- Stops a thin arm from sliding through the cross hole of its hub. There is one on each side, and the first one fitted also sets where the hub goes during bonding.
- Arm: smooth steel tube, 1.6 mm outside.
- Hub: 3 mm diameter, its axis square to the arm, with a 1.65 mm hole. Datum: the hub's axis, so the part starts 1.5 mm out along the arm.
- Soft tips begin 82 mm out on the shorter end of the arm.
- Push along the arm: up to about 0.8 N, the robot's weight.
- It turns with the arm, and the gearmotor's face is 14 mm from the arm's axis.
- 40 a year, fitted by hand without marking the tube.

A collar with a set screw would dent a thin tube. Heat-shrink grips it all round without a mark, so this is a length of polyethylene heat-shrink, cut from the reel and shrunk on with hot air.

Its free bore is 1.56 mm on the 1.6 mm tube. The outside is 2.2 mm, so it stands 0.27 mm proud of the hub's 1.65 mm hole all round and can't be drawn in. The end at the hub is square, to make a definite stop.

The length is 14 mm, which gives a long grip for a push of only 0.8 N. The far end tapers over its last 1.5 mm, almost down to the tube. At 2.2 mm across it passes the gearmotor's face with 12.9 mm to spare.

The model, in build123d:

```python
"""Hub sleeve. Heat-shrink as it sits: square against the hub at z = 0, and tapered at the far end."""

from build123d import *

ARM_D = 1.6
SHRINK_GRIP = 0.04
SLEEVE_FEATHER = 0.02  # what is left of the wall where a sleeve's end is rolled out hot
HUB_SLEEVE_D = 2.2
HUB_SLEEVE_LENGTH = 14
HUB_SLEEVE_RAMP = 1.5

bore, outside = (ARM_D - SHRINK_GRIP) / 2, HUB_SLEEVE_D / 2
with BuildPart() as sleeve:
    with BuildSketch(Plane.XZ):
        Polygon((bore, 0), (outside, 0), (outside, HUB_SLEEVE_LENGTH - HUB_SLEEVE_RAMP), (ARM_D / 2 + SLEEVE_FEATHER, HUB_SLEEVE_LENGTH), (bore, HUB_SLEEVE_LENGTH), align=None)
    revolve(axis=Axis.Z)

result = sleeve.part
```
